Background: a drone's centre frame has two thin plates 40 mm apart, weakened by a large battery opening. A wall across each end of the opening keeps the frame from twisting.

Requirements, measured from the wall's middle:
- Stand between the plates and touch both.
- Upper plate: clearance holes for M3 at 0 and ±76 mm. Lower plate: at ±38 and ±76 mm. The M3 x 8 screws come through 1.5 mm of plate.
- Fit between two side walls whose inner faces are 160 mm apart.
- Stay within 5 mm either side of the line of holes.
- Carry about 190 N of shear along each long edge, in either direction, when opposite rotors pull at full thrust.
- Be as light as that allows; outdoor use.
- 160 a year.

Shear along the edges is best carried by diagonals, so the wall is a lattice: 5.8 mm bars running between the screw points, with rounded triangular windows. Each screw sits where bars meet or in an end post, and the bars see mostly push and pull.

It is cut by laser from 6 mm 6061-T6. The thickness comes from the threads: an M3 hole in the edge leaves 1.5 mm of metal on each side. The screws reach 6.5 mm in, and the metal at the middle joint is about 9 mm deep, so the tapped hole runs through into the window below it.

Both long edges are milled to the 40 mm height after cutting, because they seat the plates and a laser edge is not square enough over 6 mm. The length is 159.4 mm, which leaves 0.3 mm to each side wall, so the wall drops in and never pushes them apart.

CAD program (FreeCAD, mm):

```python
"""Cross wall, drawn lying flat: x runs along it from its middle, y from mid-height up to the upper plate, z through its thickness from one face; the holes lie at z = 3."""

import math
import FreeCAD as App
import Part
from FreeCAD import Vector

CLAMP_H = 20
WALL_T, WALL_CHORD, WALL_POST, WALL_HOLE = 6, 3.5, 7, 11  # four walls close the plates to a box that is stiff in twist
CROSS_END = 76


def bend_at(before, corner, after, radius):
    """Start, middle and end of the arc that rounds a corner."""
    u, v = (before - corner).normalize(), (after - corner).normalize()
    half = u.getAngle(v) / 2
    reach = radius / math.tan(half)
    return corner + u * reach, corner + (u + v).normalize() * (radius / math.sin(half) - radius), corner + v * reach


def rounded_polygon(points):
    """Lines through (x, y, corner radius)."""
    at = [Vector(x, y, 0) for x, y, radius in points]
    turns = [bend_at(at[k - 1], at[k], at[(k + 1) % len(at)], p[2]) for k, p in enumerate(points)]
    edges = []
    for k, turn in enumerate(turns):
        edges.append(Part.Arc(*turn).toShape())
        edges.append(Part.LineSegment(turn[-1], turns[(k + 1) % len(turns)][0]).toShape())
    return Part.Face(Part.Wire(edges))


def wall_screws(side, reach):
    """Along a wall's upper (1) or lower (-1) edge: at the joints of its lattice, and at its posts."""
    if side > 0:
        return [-reach, 0, reach]
    return [-reach, -reach / 2, reach / 2, reach]


def wall_lattice(reach, end, height=CLAMP_H):
    """A lattice between two posts that stand reach from the middle."""
    z, half, post = CLAMP_H - WALL_CHORD, reach / 2, reach - WALL_POST / 2
    slope = (2 * CLAMP_H - 4) / half
    bar = (z - 14 + 3) / slope
    wall = Part.makeBox(2 * end + 8, 2 * height, WALL_T, Vector(-end - 4, -height, 0))
    windows = []
    for middle, way in ((-half, -1), (0, 1), (half, -1)):
        windows.append(rounded_polygon([(middle - half + bar, -way * z, 3), (middle + half - bar, -way * z, 3), (middle, way * 14, 8)]))
    for way in (-1, 1):
        windows.append(rounded_polygon([(way * (half + bar), -z, 3), (way * post, -z, 3), (way * post, slope * (post - half - bar) - z, 3)]))
    return wall.cut([window.extrude(Vector(0, 0, WALL_T)) for window in windows])


lattice = wall_lattice(CROSS_END, CROSS_END - 0.3)

holes = []
for side in (-1, 1):
    for u in wall_screws(side, CROSS_END):
        holes.append(Part.makeCylinder(3 / 2, WALL_HOLE, Vector(u, side * CLAMP_H, WALL_T / 2), Vector(0, -side, 0)))  # M3

result = lattice.cut(holes)
Part.show(result)
```
